Background: in an air register's damper, one bar makes three blades turn together. A lever pushes a pin fixed in the bar.

Requirements, with heights from the middle blade's joint:
- Joints to three blade ears at 26, 0 and -26 mm, each on a 3 mm rivet set fast in the bar.
- Drive pin with a 3 mm tail at 9 mm, also set fast.
- The lever loads the pin with up to 110 N along the bar, 4.2 mm off the bar's outer surface, if a blade jams.
- Room between the ears and the box's end plate is 2.8 mm, and the rivets' rolled ends take 0.6 mm of it.
- The blades' wings come within 5.1 mm of the line through the joints.
- It must not bend for good. Painted after assembly; occasional condensation.
- Quantity: 300,000 a year.

The pin's offset load sets the thickness. In 1.5 mm sheet the force acts 5 mm from mid-thickness, and about two thirds of the 550 N mm, 365 N mm, falls on one side of the pin, because it sits off the middle between two joints. At the pin's hole 5.9 mm of width is left, so bending gives about 165 MPa and the pull another 12 MPa. Mild steel yields near 200 MPa. In 1 mm sheet the bending alone would be about 350 MPa.

With the rivets' ends, 1.5 mm also leaves about 0.6 mm to the end plate. The bar is 9 mm wide, which keeps its edges 0.6 mm off the wings. Its ends are round about the outer joints, and it is 61 mm long.

All four holes are 3.1 mm, for 3 mm tails. They are pierced in the same compound die that blanks the outline, so their pitch matches the blades'. The DC01 blank is tumbled to take off the burr and painted with the register.

The model, in OpenSCAD:

```openscad
// Link bar.

$fn = 96;

BLADE_PITCH = 26;
AXLE_Z = 2.5;
AXLES = [for (i = [1, 0, -1]) AXLE_Z + i * BLADE_PITCH];
BAR_T = 1.5;
BAR_W = 9;
PIN_Z = 9;
RIVET_PLAY = 0.1;
LINK_D = 3;
PIN_TAIL = 3;
BAR_HOLES = concat(
    [for (z = AXLES) [z - AXLE_Z, LINK_D + RIVET_PLAY]],
    [[PIN_Z, PIN_TAIL + RIVET_PLAY]]
);

module bar() {
    linear_extrude(BAR_T)
        difference() {
            hull()
                for (y = [-BLADE_PITCH, BLADE_PITCH])
                    translate([0, y]) circle(d = BAR_W);
            for (h = BAR_HOLES)
                translate([0, h[0]]) circle(d = h[1]);
        }
}

bar();
```
